- Ties the two front legs of a spraying drone together, so that a hard landing can't spread them.
- Datum: the bar's middle. The legs' axes cross the bar's line 223.3 mm to each side.
- A two-part clamp on each leg has a 22 mm bore that ends 60 mm inboard of the leg's axis. An M4 bolt passes through clamp and bar 52 mm inboard of that axis, square to the bar. The two clamps' bolts are parallel.
- Pull: a foot takes 525 N at 105 mm outside the leg's top. Held 241 mm below the top, that makes about 230 N.
- Mud, fertiliser, washing.
- 2,000 a year.

A straight pull of 230 N between two round clamps needs only a cut length of tube: 22 mm 6061-T6, sawn to about 361 mm, with one cross hole near each end.

Tension hardly matters. With a 1.5 mm wall the section at the hole is about 83 mm², so the stress is under 3 MPa. The bolt's bearing is the higher figure: 230 / (2 x 1.5 x 4) = 19 MPa, still low.

The 4.5 mm holes stand 9 mm from the ends. That leaves almost 7 mm of metal behind each bolt, and 17 mm of bar inside each clamp. The bolts hold the bar by shape, so the tie doesn't depend on friction in a wet, muddy clamp.

Wet fertiliser pits bare aluminium, most of all beside stainless bolts, so the bar is painted after drilling.

The model, in CadQuery:

```python
"""Front crossbar. It runs along +X from the origin at one end, so the datum, the bar's middle, lies at half its length; the bolts run along Z."""

import math
import cadquery as cq

FRAME_Z, FRAME_SLOPE = 556, 13
PIN_X, PIN_Y, PIN_LEAN = 253, 300, 6
PIN_RISE = PIN_Y * math.tan(math.radians(FRAME_SLOPE))
FORK_H = 79
LEG_SPLAY = 10.5
LEG_RAKE = -19
TEE_Z = 345
TEE_BOLT = 52
BAR_D = 22
BAR_WALL = 1.5
BAR_SHORT = 43
HINGE = cq.Location((PIN_X, -PIN_Y, FRAME_Z + PIN_RISE), (PIN_LEAN, 0, 0))
CORNER = HINGE * cq.Location((0, 0, 0), (180, 0, 0))


def spot(at, x=0, y=0, z=0):
    return cq.Vector((at * cq.Location((x, y, z))).toTuple()[0])


def leg_way(splay, rake):
    return spot(cq.Location((0, 0, 0), (rake, 0, 0)) * cq.Location((0, 0, 0), (0, -splay, 0)), z=-1)


def at_height(point, direction, z):
    return point + direction * ((z - point.z) / direction.z)


LEG_TOP = spot(CORNER, -77, -5, FORK_H / 2)
TEE_AT = at_height(LEG_TOP, leg_way(LEG_SPLAY, LEG_RAKE), TEE_Z)
BAR_L = 2 * (TEE_AT.x - BAR_SHORT)

crossbar_holes = (
    cq.Workplane("XY")
    .pushPoints([(x, 0) for x in (TEE_BOLT - BAR_SHORT, BAR_L - TEE_BOLT + BAR_SHORT)])
    .circle(4.5 / 2)
    .extrude(BAR_D / 2 + 1, both=True)
)

result = (
    cq.Workplane("YZ")
    .circle(BAR_D / 2)
    .circle(BAR_D / 2 - BAR_WALL)
    .extrude(BAR_L)
    .cut(crossbar_holes)
)
```
